The legs of a platform's handrail have to stand rigidly and still come off. Each leg ends in a turned foot, and this part receives it.

Heights are below the foot's collar:
- The foot has a 33.7 mm collar, then a 24 mm shank to 42 mm, a relief to 45 mm, and an M20 x 1.5 thread to 59 mm. A nut 10 mm high pulls it down.
- The supporting beam is 40 x 40 x 3 square tube, from 3 to 43 mm down. The socket's axis is 4 mm ahead of the beam's front face, and the beam will be cut out to suit.
- A rider's lurch bends one leg with up to 415 N m.
- Damp air, coated with the frame.
- 300 a year.

The nut must pull the foot tight without running out of thread, and this sets the length. At 46 mm the lower face lies 1 mm past the relief, and 13 mm of thread remains for the 10 mm nut. The same length lets the socket stand 3 mm proud of the beam above and below, which gives each weld a ledge.

The outside is 33.7 mm, equal to the collar, so the collar bears on the whole end face. The bore is 24.2 mm: the shank slides in with 0.2 mm of play, and the clamped faces take up the rest.

With 415 N m on one leg, the ring's section modulus of 2,760 mm³ gives 150 MPa, comfortable in S355.

It is turned off the bar. Bore and both end faces are masked from the coating, since paint there would creep and loosen the nut. Left bare in damp air they would rust and hold the foot fast, so they get a thin film of grease before the foot goes in. Edges have 0.5 mm chamfers.

CAD program (CadQuery, mm):

```python
"""Front socket. Its lower face is at z = 0; the foot's collar lies on its upper face, at z = 46."""

import cadquery as cq

LEAD = 0.5  # lead-in chamfer
TREAD = 3  # the socket stands this far proud of the beam, above and below
TRACK_H = 40
SOCKET_D = 33.7
SHANK_D = 24
SHANK_PLAY = 0.2
FRONT_SOCKET_L = TRACK_H + 2 * TREAD
outer = SOCKET_D
bore = SHANK_D + SHANK_PLAY
length = FRONT_SOCKET_L
lead = LEAD

result = (
    cq.Workplane("XY")
    .circle(outer / 2)
    .circle(bore / 2)
    .extrude(length)
    .edges("%CIRCLE")
    .chamfer(lead)
)
```
